Two of the four rotors on a 119 g camera drone turn anticlockwise, seen from above, and need this propeller.
- Datum: top face of the motor's bell, on the shaft's axis.
- Shaft: knurled steel, 1.5 mm, ending 5.8 mm above the datum with a 0.3 mm chamfer. Bell 15 mm across.
- Room: duct wall at 35 mm radius at the datum, widening upward; guard 8.8 mm above the datum at the tips, 12.9 in the middle.
- Duty: hover near 16,000 rpm; 0.48 N of lift at 20,000 rpm from no more than 3.4 mN m.
- It must hold on the shaft at 40 °C in damp air, yet come off with a simple tool.
- It strikes walls and furniture at speed.
- Output: 400,000 a year.

Knocks at speed rule out a brittle plastic, so I mould it in nylon. Three blades reach 33 mm, which leaves 2 mm to the duct wall at the height of the datum, and more where the blades turn. Pitch falls from 25 degrees at the root to 8 at the tip, as the blade's speed rises outward. The sections have a round nose and a 0.4 mm trailing edge.

The hub is a thin skirt round a central sleeve, so no thick lump of plastic has to cool. The sleeve rests on the bell and guides the shaft over its first 4.1 mm. From 4.3 mm up the bore is 1.43 mm and grips the shaft by 0.07 mm. Nylon swells and softens, so the bore is held to −0.03/+0.035 mm. I estimate that the widest still carries 5.8 mN m, which a test must confirm.

The skirt starts 1 mm above the bell, and that gap takes the tool.

The part in CadQuery (millimetres):

```python
"""Propeller A. Turns anticlockwise from above, and is pushed onto the motor's knurled shaft. The blades have a round nose, and are thickest at a third of their chord."""

import math
import cadquery as cq

DRAFT = 1.0
LEAD_IN = 0.3
SLOPE = math.tan(math.radians(DRAFT))
SHAFT_D = 1.5
HUB_D, HUB_H, HUB_EDGE_R, BLADES, BLADE_Z = 11, 6.3, 2.4, 3, 3.3
HUB_GRIP, HUB_GRIP_Z, HUB_PLAY = 0.07, 4.3, 0.04  # the bore grips the shaft above this height, with about 50 N, and guides it below
HUB_GAP = 1  # between skirt and bell, for prying the propeller off
BLADE = [(3.3, 2.7, -2.7, 25, 1.3), (7, 4.8, -4.8, 21, 1.25), (11, 6.2, -6.2, 17, 1.15), (17, 6.9, -6.8, 14, 1.05),
         (24, 6.5, -6.4, 11, 1.0), (29, 5.9, -5.3, 9, 1.0), (31.5, 5.3, -4.3, 8.5, 1.0), (32.7, 4.1, -2.8, 8, 1.0)]
CAMBER, TRAILING_EDGE = 0.03, 0.4  # at 20,000 rpm the propeller takes 3.4 mN m and lifts 0.48 N
CHORD_STATIONS = (0, 0.02, 0.08, 0.2, 0.4, 0.65, 0.9, 1)  # parts of the chord, from the leading edge


def outline(corners):
    """A sketch from corners (u, v) or (u, v, radius)."""
    sketch = cq.Sketch().polygon([c[:2] for c in corners + corners[:1]])
    for u, v, radius in (c for c in corners if len(c) == 3):
        sketch = sketch.reset().vertices(cq.selectors.NearestToPointSelector((u, v, 0))).fillet(radius)
    return sketch.reset()


def blade_point(section, u, side=0):
    """The point (y, z) at the part u of a section's chord: on its camber line, or on its upper (side 1) or lower (side -1) face."""
    _, lead, trail, angle, thickness = section
    y = lead + u * (trail - lead)
    z = BLADE_Z + y * math.tan(math.radians(angle)) + 4 * CAMBER * (lead - trail) * u * (1 - u)
    if side:
        z += side * (2.6 * (thickness - TRAILING_EDGE / 3) * math.sqrt(u) * (1 - u) + TRAILING_EDGE * u) / 2
    return y, z


sections = []
for section in BLADE:
    top, bottom = ([blade_point(section, u, side) for u in CHORD_STATIONS] for side in (1, -1))
    top_end = (cq.Vector(*top[-1]) - cq.Vector(*top[-2])).normalized()
    bottom_end = (cq.Vector(*bottom[-2]) - cq.Vector(*bottom[-1])).normalized()
    sections.append(
        cq.Workplane("YZ", origin=(section[0], 0, 0))
        .spline(top, tangents=[(0, 1), top_end], scale=False)
        .lineTo(*bottom[-1])
        .spline(bottom[::-1], tangents=[bottom_end, (0, 1)], scale=False)
        .close()
        .val()
    )
blade = cq.Workplane(obj=cq.Solid.makeLoft(sections))

propeller = cq.Workplane("XZ").placeSketch(
    outline([(0, 0), (HUB_D / 2 - 2, 0), (HUB_D / 2 - 2, HUB_GAP), (HUB_D / 2, HUB_GAP), (HUB_D / 2 - HUB_H * SLOPE, HUB_H, HUB_EDGE_R), (0, HUB_H)])
).revolve()
for i in range(BLADES):
    propeller = propeller.union(blade.rotate((0, 0, 0), (0, 0, 1), i * 360 / BLADES))

pocket = cq.Workplane("XZ").placeSketch(
    outline([(1.7, 0), (HUB_D / 2 - 1.1, 0), (HUB_D / 2 - 1.25, HUB_H - 1.3, 1.4), (1.8, HUB_H - 1.3, 0.3)])
).revolve()

guide, grip = (SHAFT_D + HUB_PLAY) / 2, (SHAFT_D - HUB_GRIP) / 2
bore = cq.Workplane("XZ").placeSketch(
    outline([(0, 0), (guide + LEAD_IN, 0), (guide, LEAD_IN), (guide, HUB_GRIP_Z - 0.2), (grip, HUB_GRIP_Z), (grip, HUB_H), (0, HUB_H)])
).revolve()

result = propeller.cut(pocket).cut(bore)
```
